- Stops a soft piston cup from being squeezed into the gap between piston and cylinder in a hydraulic jack.
- The cylinder bore is 46 mm. The piston behind the ring is 45.9 mm.
- It sits on a piston step 39 mm in diameter and 2 mm long, against the piston's shoulder.
- The cup's heel, 36.2 to 45.8 mm across, presses on the other face.
- Oil pressure is 59 MPa at rated load, up to 65 MPa, so the cup pushes on it with up to 30 kN.
- It slides 150 mm with the piston, in mineral oil at −20 to 40 °C, and must not score the bore.
- It is slipped on from the piston's free end, before the cup.
- One for each jack, 50,000 a year.

The ring has to be stiffer than the cup yet softer than the bore, so I mould it in PA6. An unbroken ring gives the cup no cut edge to creep into, and it can slide on from the end.

It is 45.95 mm outside, which leaves 0.025 mm a side in the bore, half of the 0.05 mm that the piston leaves. That holds for a dry ring at 20 °C. At 40 °C the nylon outgrows the steel by about 0.07 mm across, and damp from the air can add some 0.3 mm, so the ring then rubs in the bore. Squeezed by about 0.3 mm, or 0.7%, damp nylon of 1 GPa presses on the bore with some 300 N in all; at a friction of 0.15 that is a drag of about 45 N, which the jack can bear. Inside it is 39 mm, line to line with the step, and its 2 mm thickness fills the step's length, so the cup rests on a level surface.

A gate stub on either face would hold the ring off its seat or dig into the cup. The gate therefore sits in a round well, 2 mm wide and 0.6 mm deep, 0.7 mm from the inner edge and clear of the sealing rim. That face goes against the piston's shoulder, and the plain one backs the cup.

The model, in CadQuery:

```python
"""Backup ring."""

import cadquery as cq

BORE = 46
WELL_D, WELL_DEPTH, WELL_LAND = 2, 0.6, 0.7  # sinks the gate's stub in a flat nylon ring
RUN = 0.05
STEP_D = 39
BACKUP_T = 2


def make_ring(inside, outside, thickness):
    return cq.Workplane("XY").circle(outside / 2).circle(inside / 2).extrude(thickness)


def gate_well(inside, thickness):
    """The pocket for the gate in a flat ring's top face, beside its bore and clear of the rim that seals."""
    floor = thickness - WELL_DEPTH
    return (
        cq.Workplane("XZ", origin=((inside + WELL_D) / 2 + WELL_LAND, 0, 0))
        .polyline([(0, floor), ((WELL_D - 0.4) / 2, floor), (WELL_D / 2, thickness), (0, thickness)])
        .close()
        .revolve(360, (0, 0), (0, 1))
    )


inside = STEP_D
outside = BORE - RUN
thickness = BACKUP_T

result = make_ring(inside, outside, thickness).cut(gate_well(inside, thickness))
```
